A 6 mm polycarbonate pane, 938 mm high, stands between two aluminium rails of a door leaf whose facing edges are 920 mm apart. Each rail is 895 mm long and has a groove 10 mm wide and 12 mm deep along that edge. This piece lines the groove. It must hold the pane without rattle when the leaf is slammed, keep air from passing at 20 Pa, and let the pane grow by 1 mm more than the frame between 20 and 45 °C. There are four in each door, or 8,000 a year.

The pane must be gripped on its faces but left free at its edge. A U-shaped channel does that, extruded in EPDM and cut to the rail's 895.

Outside it fills the groove, 10 x 12. The lips are 1.5 thick, which leaves 7 between them for a 6 mm pane. Near the mouth each lip carries a round bead of 1 mm radius, so the free gap there is only 5. The pane presses each side back by 0.5, a fifth of the 2.5 of rubber at that point. That seals and holds it. But each bead presses with about 1 N per mm, the two together with 1.8 kN over 895, so a dry pane won't slide in by hand. Wet the beads with mild soapy water, which brings the drag down to some 200 to 400 N, and work the pane in from one end.

The floor is 2 thick. The pane stands on the lower channel's floor, 10 deep in the groove. At the top it laps the rail by 8, with 2 left above its edge, twice what the heat asks for.

CAD program (OpenSCAD, mm):

```openscad
// Rail gasket.

$fn = 96;

LEAF_W = 975;
SASH = 40;
RAIL_L = LEAF_W - 2 * SASH;
GROOVE_W = 10;
GROOVE_D = 12;
PANE_T = 6;
GASKET_T = 2;
GASKET_LIP = 1.5;
SQUEEZE = 0.5;

eps = 0.01;

// Channel with its mouth at x = 0; a bead on each lip presses the pane, squeezed by SQUEEZE.
module gasket(length) {
    inside = GROOVE_W - 2 * GASKET_LIP;
    depth = GROOVE_D - GASKET_T;

    linear_extrude(height = length, center = true) {
        // channel
        difference() {
            translate([-GROOVE_D, -GROOVE_W / 2])
                square([GROOVE_D, GROOVE_W]);
            translate([-depth, -inside / 2])
                square([depth + eps, inside]);
        }

        // beads
        for (y = [-inside / 2, inside / 2])
            translate([-2, y])
                circle(r = (inside - PANE_T) / 2 + SQUEEZE);
    }
}

gasket(RAIL_L);
```
